- Job: the end bar of a radio-controlled load carrier. One sits at each end. Tools bolt to it, and straps hook into it on a trailer.
- Datum: the middle of the bar, on the plane of its mounts.
- Mounts: two upright plates, 100 wide and 80 high, centred 465 mm to each side. Each has four M8 threads, 37 mm to either side of its centre and 16 mm above and below.
- Behind each plate is a 40 mm square tube, centred 14 mm above the datum.
- Load: 2.4 kN level pull or push, at worst midway between the mounts.
- A strap hook must find a hold at both tips. The carrier weighs 800 kg.
- Small tools need a choice of M8 bolting points between the mounts.
- Outdoors, with mud and knocks.
- 100 a year.

The hard case is 2.4 kN in the middle. Between the nearest bolts the span is 856 mm, so the bar bends at 2,400 x 0.856 / 4 = 514 N m. A flat 100 x 4 strip would see over 1,900 N/mm². With both long edges folded back 50 mm, the same plate works at about 100 N/mm².

So it is a channel, laser-cut from 4 mm S355, folded and powder coated. It opens toward the machine, and the 80 mm mounting plates fit between its flanges.

The flanges stop 49 mm short of each tip. There the flat web has an opening 23 wide and 70 high for a strap hook, with 15 mm of metal outside it. The corners are cut off at 24 mm, so that they catch less.

In the 4 mm web alone, these loops are too weak to lash the carrier down. When the trailer brakes at 0.8 g, two straps share 800 kg, which is 800 x 9.81 x 0.8 / 2 = 3,140 N each. That pulls about 30 mm beyond the opening's inner edge, where two strips of 15 x 4 are left: 3,140 x 30 / 80 = about 1,180 N/mm², and S355 yields at 355. So each end has a 10 mm S355 plate, 150 long and 100 high, with the same opening, cut corners and mount holes. It lies on the outer face under the four mount bolts, which are M8 x 25, and adds 10 mm to the machine's length at each end. Alone it works at 3,140 x 30 / 500 = about 190 N/mm². It is welded on before coating, all round its edge and round the opening, to keep water out from behind it.

Eight 9 mm holes meet the mounts, and eighteen more between them take tools. The laser cuts them all in the same pass.

The model, in FreeCAD:

```python
"""The bar at each end: a channel that is open toward the machine, with a lashing loop at both tips and holes for implements.
It is drawn lying flat: x runs along the bar, y is up on the machine, and z points away from the machine."""

import math
import FreeCAD as App
import Part
from FreeCAD import Vector

SIDES = (-1, 1)  # the bar's two ends, and its two long edges
STRIP = 4
CLEAR = {3: 3.4, 4: 4.5, 6: 6.6, 8: 9, 10: 11, 12: 13.5}
BAR_HALF = 565
BAR_HIGH = 100
BAR_DEEP, BAR_FOLD = 50, 520  # its flanges, and where the lashing loops begin
HORN_Y = 465
BAR_BOLTS = (37, 16)
LOOP_PLATE = (150, 10)  # length and thickness of the plate that is welded to the outer face at each end


def prism(points, height):
    """Extrudes the closed polygon through the points upward."""
    return Part.Face(Part.makePolygon(points + points[:1])).extrude(Vector(0, 0, height))


def blank(z, height):
    """The bar's outline with its cut and rounded corners, as a plate that starts at z."""
    x, y, c = BAR_HALF, BAR_HIGH / 2, 24
    corners = [(x, y - c), (x - c, y), (c - x, y), (-x, y - c), (-x, c - y), (c - x, -y), (x - c, -y), (x, c - y)]
    plate = prism([Vector(px, py, z) for px, py in corners], height)
    return plate.makeFillet(6, [e for e in plate.Edges if e.BoundBox.ZLength > height / 2])


def flange(s):
    """The flange along one long edge, with its bend. The bend's inner radius is the strip's thickness."""
    inner, outer = STRIP, 2 * STRIP
    x = -BAR_FOLD + STRIP
    bend_y, bend_z = BAR_HIGH / 2 - outer, STRIP - outer
    tip = STRIP - BAR_DEEP

    def at(y, z):
        return Vector(x, s * y, z)

    def on_bend(radius):
        d = radius * math.sqrt(0.5)
        return at(bend_y + d, bend_z + d)

    top, bottom = at(bend_y, bend_z + outer), at(bend_y, bend_z + inner)
    outside, inside = at(bend_y + outer, bend_z), at(bend_y + inner, bend_z)
    tip_outside, tip_inside = at(bend_y + outer, tip), at(bend_y + inner, tip)
    section = Part.Wire([
        Part.Arc(top, on_bend(outer), outside).toShape(),
        Part.LineSegment(outside, tip_outside).toShape(),
        Part.LineSegment(tip_outside, tip_inside).toShape(),
        Part.LineSegment(tip_inside, inside).toShape(),
        Part.Arc(inside, on_bend(inner), bottom).toShape(),
        Part.LineSegment(bottom, top).toShape(),
    ])
    return Part.Face(section).extrude(Vector(-2 * x, 0, 0))


bar = blank(0, STRIP)
for s in SIDES:
    setback = 2 * STRIP
    y = BAR_HIGH / 2 - setback if s > 0 else -BAR_HIGH / 2
    bar = bar.cut(Part.makeBox(2 * BAR_FOLD, setback, STRIP, Vector(-BAR_FOLD, y, 0)))
bar = bar.multiFuse([flange(s) for s in SIDES]).removeSplitter()

# the end plates, with the web's own opening, corners and mount holes
plate_start = BAR_HALF - LOOP_PLATE[0]
plates = blank(STRIP, LOOP_PLATE[1]).cut(
    Part.makeBox(2 * plate_start, BAR_HIGH, LOOP_PLATE[1], Vector(-plate_start, -BAR_HIGH / 2, STRIP)))
bar = bar.multiFuse(plates.Solids).removeSplitter()

through = STRIP + LOOP_PLATE[1] + 2
openings = []
for s in SIDES:
    openings.append(prism([Vector(s * (BAR_HALF - x), y, -1) for x, y in ((38, 35), (38, -35), (30, -35), (15, -20), (15, 20), (30, 35))], through))
    holes = [(s * HORN_Y + i * BAR_BOLTS[0], j * BAR_BOLTS[1]) for i in SIDES for j in SIDES]
    holes += [(s * x, t * y) for x, y in ((294, 30), (227, 30), (118, 16), (71, 16)) for t in SIDES]
    holes.append((s * 24, 0))
    openings += [Part.makeCylinder(CLEAR[8] / 2, through, Vector(x, y, -1)) for x, y in holes]

result = bar.cut(openings)
Part.show(result)
```
